Silver trim plate for the arm of a small quadcopter, on the side of the arm toward the nose or tail. It dresses a row of air slots and must not block them. Datum: craft centre at the seam, x out along the arm, y across it.
- Arm's top: 8.9 mm above the seam at x 53.5, falling to 7.7 at x 88.5.
- Arm's edge: an R83 curve that meets y 10 at x 93. The flank passes 1.8 high at the edge and 6.6 high 5 mm inside it.
- Air slots: five, 4 x 1 mm, turned 45 degrees, at y 6.4 from x 61 at 5.1 pitch.
- Holes: 1.5 mm, at (56.8, 6.4) and (78.85, 6.4).
- The matching plate across the arm starts at y −3.5 and has its second hole at x 73.75. The two must not be interchangeable.
- A band crosses the arm from x 91.4.
- No paint. 200,000 a year.

Silver without paint means a separate moulding in silver ABS, cemented to the arm. It is a plate 1 mm thick that follows the arm's surface, so its whole back takes cement.

The inner edge runs straight at y 3.5 and leaves a dark strip down the middle of the arm. The outer edge follows the arm as it widens toward the body, from about y 9 to y 12, and most of the plate lies on the sloping flank.

The five slots repeat those in the arm, size for size, so the air path stays open.

Two pointed pegs, 1.2 mm thick, enter the 1.5 mm holes and line the slots up. The second peg stands midway between two slots, at x 78.85. On the other side of the arm the hole is 5.1 mm away, so a plate in the wrong place won't sit down, and the assembler notices before the cement sets.

The part in build123d (millimetres):

```python
"""End trim right."""

import math
from functools import cache
from build123d import *

ARMS = {"front right": 45, "front left": 135, "rear left": 225, "rear right": 315}
DRAFT = 1
ARM_W = 20
SIDE_WAIST_R, END_WAIST_R = 67, 83
RIM_LEAN = math.tan(math.radians(2))
UPPER_FLANK = [(-6 * RIM_LEAN, -6), (1.8 * RIM_LEAN, 1.8, 2.5), (5, 6.6, 16), (14, 11.6)]
DECK = [(20, 10), (113, 6.9), (113, -2)]
BELLY = -12.5
ARM_FLOOR = -7.5
LOWER_FLANK = [(-6 * RIM_LEAN, 6), (3.5 * RIM_LEAN, -3.5, 6), (4, -9.5, 14), (13, -17)]
HULL = [(52, BELLY, 15), (66, ARM_FLOOR, 15), (113, ARM_FLOOR), (113, 2)]
TRIM_T = 1
PEG_D = 1.3
TRIM = [(53.5, 3.5, 1.5), (83, 3.5, 1.5), (88.5, 8.8, 0.8), (72, 9.2, 45), (56.5, 12.4, 1.5)]  # along the arm, across it
SLOT_FIRST, SLOT_PITCH, SLOTS, SLOT_ACROSS, SLOT_L, SLOT_W = 61, 5.1, 5, 6.4, 4, 1
TRIM_PEGS = {1: (56.8, SLOT_FIRST + 3.5 * SLOT_PITCH), -1: (56.8, SLOT_FIRST + 2.5 * SLOT_PITCH)}  # of end and side trims, so that neither fits the other's place


def lean(height, angle=DRAFT):
    return abs(height) * math.tan(math.radians(angle))


def outline(corners, grow=0.0):
    """A face through (x, y) or (x, y, corner radius), grown all round."""
    with BuildSketch() as sketch:
        Polygon(*[corner[:2] for corner in corners], align=None)
        for x, y, *radius in corners:
            if radius:
                fillet(sketch.vertices().sort_by_distance((x, y))[0], radius[0])
        if grow:
            offset(amount=grow, kind=Kind.INTERSECTION)
    return sketch.sketch


@cache
def turned(profile, grow):
    """A round body about z from its half profile."""
    with BuildPart() as body:
        with BuildSketch(Plane.XZ):
            add(outline([*profile, *[(-x, *rest) for x, *rest in reversed(profile)]], grow))
            split(bisect_by=Plane.YZ)
        revolve(axis=Axis.Z)
    return body.part


def post(d, start, end, draft=DRAFT):
    """A round post or core pin, d across at start, that widens toward end."""
    with BuildPart() as body:
        with BuildSketch(Plane.XY.offset(start)):
            Circle(d / 2)
        extrude(amount=abs(end - start), dir=(0, 0, math.copysign(1, end - start)), taper=-draft)
    return body.part


@cache
def airframe(side, grow):
    """The X of the upper (1) or lower (-1) shell: a crowned disc, less a flank swept along each waist."""
    crown, flank = (DECK, UPPER_FLANK) if side > 0 else (HULL, LOWER_FLANK)
    section = outline([*flank, (flank[-1][0], 22 * side), (-55, 22 * side), (-55, flank[0][1])], -grow)
    with BuildPart() as body:
        add(turned(tuple(crown), grow))
        Box(180, 180, 60, mode=Mode.INTERSECT)
        for angle, radius in zip(ARMS.values(), (END_WAIST_R, SIDE_WAIST_R) * 2):
            edge, tip = ARM_W / 2, 125
            with BuildLine(Plane.XY.rotated((0, 0, angle)), mode=Mode.PRIVATE) as waist:
                FilletPolyline((tip, edge), (edge, edge), (edge, tip), radius=radius)
            start = Plane((tip, edge, 0), x_dir=(0, -1, 0), z_dir=(-1, 0, 0))
            sweep(Rot(0, 0, angle) * start.location * section.face(), waist.wire(), mode=Mode.SUBTRACT)
    return body.part


def trim_slots(side):
    with BuildSketch() as slots:
        with Locations(*[(SLOT_FIRST + k * SLOT_PITCH, side * SLOT_ACROSS) for k in range(SLOTS)]):
            SlotOverall(SLOT_L, SLOT_W, rotation=45 * side)
    return slots.sketch


def trim_pegs(side, hand):
    return [(along, side * SLOT_ACROSS) for along in TRIM_PEGS[side * hand]]


def peg(seat):
    """It stands down from a face at that height, and has a pointed end."""
    return [post(PEG_D - 0.1, seat - 1.8, seat + 0.7), post(PEG_D - 0.1 - 2 * lean(0.4, 25), seat - 2.2, seat - 1.8, 25)]


def arm_skin(grow, hand=1):
    """The upper airframe, turned so that its front right (1) or front left (-1) arm lies along +x."""
    return airframe(1, grow).rotate(Axis.Z, -ARMS["front right" if hand > 0 else "front left"])


def overlay(plan, thick, pegs, hand=1):
    """A plate that follows the arm's skin, with its pegs."""
    with BuildPart() as plate:
        extrude(plan, amount=14)
        add(arm_skin(thick, hand), mode=Mode.INTERSECT)
        add(arm_skin(0, hand), mode=Mode.SUBTRACT)
        for x, y in pegs:
            seat = max(point.Z for point, _ in arm_skin(0, hand).find_intersection_points(Axis((x, y, 0), (0, 0, 1))))
            with Locations((x, y)):
                add(peg(seat))
    return plate.part


@cache
def trim(side, hand):
    with BuildSketch() as plan:
        add(outline([(along, side * across, radius) for along, across, radius in TRIM]))
        add(trim_slots(side), mode=Mode.SUBTRACT)
    return overlay(plan.sketch, TRIM_T, trim_pegs(side, hand), hand)


result = trim(1, 1)
```
